- Sets one guide roller against its rod in a milling slide, and then holds it there. Two per slide, 1,000 a year.
- Datum: the underside of the roller plate, 6.3 mm thick here, with a 9 mm bore through it.
- An M5 stud comes up through roller and washer (15 mm across, under the plate) and ends 6.8 mm above the datum. It is tightened from below at 3 N m.
- The roller's axis must move at least 0.4 mm toward the rod and away from it.
- The rod pushes back with up to 200 N.
- A fitter turns the part from above with a spanner. A cover sheet lies 9.5 mm above the datum, and a step in the plate 8.5 mm from the bore's axis.

An M5 thread 0.5 mm off the bush's centre moves the roller up to 0.5 mm either way. The round part is turned from free-cutting bar; hexagon and thread are then cut in one milling set-up, so their positions agree.

The shank is 8.97 mm across, to turn freely in the bore, and 6 mm long in a 6.3 mm plate. That 0.3 mm matters: the washer meets the plate before it meets the bush, so the stud clamps the plate between washer and head. At 3 N m the clamp is about 3,000 N, and at a friction of 0.15 it holds 450 N against the roller's 200.

The hexagon is 11 mm across flats and 2.5 high. Its top lies 8.8 mm above the datum, 0.7 below the cover, and its corners clear the step by 2 mm. The stud finds about 6.5 mm of thread.

The model, in CadQuery:

```python
"""Eccentric bush. z = 0 is the hexagon's underside, on the plate's upper face, 6.3 mm above the brief's datum."""

import math

import cadquery as cq

M5 = 5
BUSH_D = 9
BUSH_PLAY = 0.03
BUSH_L = 6
BUSH_AF = 11
BUSH_HEAD = 2.5
THROW = 0.5

bush = (
    cq.Workplane("XY")
    .circle((BUSH_D - BUSH_PLAY) / 2)
    .extrude(-BUSH_L)
    .faces("<Z")
    .edges()
    .chamfer(0.3)
)
head = cq.Workplane("XY").polygon(6, BUSH_AF / math.cos(math.pi / 6)).extrude(BUSH_HEAD)
bush = (
    bush.union(head)
    .faces(">Z")
    .workplane(origin=(0, -THROW, BUSH_HEAD))
    .hole(M5)
)

result = bush
```
